- Job: the outer right-hand face of a treadmill's frame, which also holds the mains switch and a stop button.
- Datum: the machine's middle at floor level; x outward from the belt's centre, y to the rear, z up. Millimetres.
- The side beam behind it ends at x 798.5, from z 200 to 332.
- Two columns of 70 stand at x 795, y ±510, and must be enclosed. Nothing may pass x 860.
- End plates close the side at y ±769, from z 171 to 332.
- A cover lies on top at z 336. From y ±636 to the ends, hinge plates take its place and lie at z 332.
- Stop button: 16 mm body at y 0, z 222.
- Mains switch: snap-in, with a boot over its terminals, 40 x 22 opening, z 222, near the front column and visible from the front.
- Knocks from feet and wheelchairs; disinfectant.
- 60 a year.

Columns reach out to x 830, but the beam ends at 798.5. Moving the whole face outward would widen the machine along its full length, so the skin bulges only where the columns stand. Each pocket is a trapezoid reaching x 840, which leaves 8.5 mm between the tube and the sheet outside it.

Eight open bends in 1.5 mm S235 form both pockets. The folds run upright, so they don't stiffen the sheet along its length; its weld to the beam does. The front pocket's slanted face is about 60 mm long and looks forward and outward, so the mains switch sits there. The pocket is open below, beside the column's foot, and a finger can reach the back of the switch; the boot keeps it off the live terminals, so the switch must not be fitted without it. The stop button gets a 16.2 mm hole at mid-length.

The lower edge follows the beam at z 200, but drops to 171 over the last 66 mm to meet the end plates. The upper edge is 4 mm lower under the hinge plates. A notch in each end, 18 mm long and from z 190 to 206, clears the corner where beam and end plate are welded. The sheet is laser cut, edge-brushed, folded, welded to the beam and the end plates, and powder coated with the frame.

The model, in CadQuery:

```python
"""Switch skin. Its origin is at x 800, y 0, z 200 from the brief's datum; the axes point the same way."""

import math
import cadquery as cq

SIDE_X, SIDE_BOTTOM, SIDE_TOP, SIDE_END = 800, 200, 336, 769
SKIN_T = 1.5
PLATE_T = 4
FLANGE_TOP = SIDE_TOP - PLATE_T
APRON_BOTTOM, APRON_L, APRON_NOTCH, APRON_NOTCH_Z = 171, 66, (18, 16), 198
LOOM_Z = 222
COLUMN_Y = 510
POCKET_X = 840
POCKET_FLAT = 40
POCKET_ROOT = 85
COVER_T = 2
COVER_TOP = SIDE_TOP + COVER_T
LEAF_T = COVER_TOP - FLANGE_TOP
LEAF_FROM = (704, 636)
SEAM = 0.5
SWITCH_CUT = (40, 22)


def pocket_line(side_x, centre, inset=0):
    """The corners of a column pocket in plan, in rising y."""
    out = side_x + POCKET_X - SIDE_X
    root, flat = POCKET_ROOT - inset, POCKET_FLAT - inset
    return [(side_x, centre - root), (out, centre - flat), (out, centre + flat), (side_x, centre + root)]


def switch_place():
    """On the slant of the right front pocket, in the side skin's coordinates."""
    (x0, y0), (x1, y1) = pocket_line(0, -COLUMN_Y)[:2]
    return cq.Plane(
        origin=((x0 + x1) / 2, (y0 + y1) / 2, LOOM_Z - SIDE_BOTTOM),
        xDir=(x1 - x0, y1 - y0, 0),
        normal=(y1 - y0, x0 - x1, 0),
    )


switch = True

drop = SIDE_BOTTOM - APRON_BOTTOM
bend = math.atan2(POCKET_X - SIDE_X, POCKET_ROOT - POCKET_FLAT)
inset = SKIN_T * math.tan(bend / 2)
front = [(0, -SIDE_END), *pocket_line(0, -COLUMN_Y), *pocket_line(0, COLUMN_Y), (0, SIDE_END)]
back = [
    (-SKIN_T, -SIDE_END),
    *pocket_line(-SKIN_T, -COLUMN_Y, inset),
    *pocket_line(-SKIN_T, COLUMN_Y, inset),
    (-SKIN_T, SIDE_END),
]

# the folded sheet: bends of SKIN_T inside, 2 * SKIN_T outside
skin = (
    cq.Workplane("XY", origin=(0, 0, -drop))
    .polyline(front + back[::-1])
    .close()
    .extrude(SIDE_TOP - APRON_BOTTOM)
    .edges("(|Z and (<X or >X)) and (not (<Y or >Y))")
    .fillet(2 * SKIN_T)
    .edges("|Z")
    .filter(lambda e: -0.5 < e.Center().x < POCKET_X - SIDE_X - 1 and abs(e.Center().y) < SIDE_END - 1)
    .fillet(SKIN_T)
)

# the apron stays at the two ends only
skin = skin.cut(
    cq.Workplane("XY", origin=(0, 0, -drop)).box(
        4 * (POCKET_X - SIDE_X), 2 * (SIDE_END - APRON_L), drop, centered=(True, True, False)
    )
)

# under the hinge leaves
skin = skin.cut(
    cq.Workplane("XY", origin=(0, 0, FLANGE_TOP - SIDE_BOTTOM))
    .pushPoints([(0, -SIDE_END), (0, SIDE_END)])
    .box(4 * SKIN_T, 2 * (SIDE_END - LEAF_FROM[1] + SEAM), LEAF_T, centered=(True, True, False))
)

# apron notches
skin = skin.cut(
    cq.Workplane("XY", origin=(0, 0, APRON_NOTCH_Z - SIDE_BOTTOM))
    .pushPoints([(0, -SIDE_END), (0, SIDE_END)])
    .box(4 * SKIN_T, 2 * APRON_NOTCH[0], APRON_NOTCH[1])
)

# loom hole
skin = skin.cut(
    cq.Workplane("YZ", origin=(0, 0, LOOM_Z - SIDE_BOTTOM)).circle(16.2 / 2).extrude(2 * SKIN_T, both=True)
)

if switch:
    skin = skin.cut(cq.Workplane(switch_place()).box(*SWITCH_CUT, 4 * SKIN_T))

result = skin
```
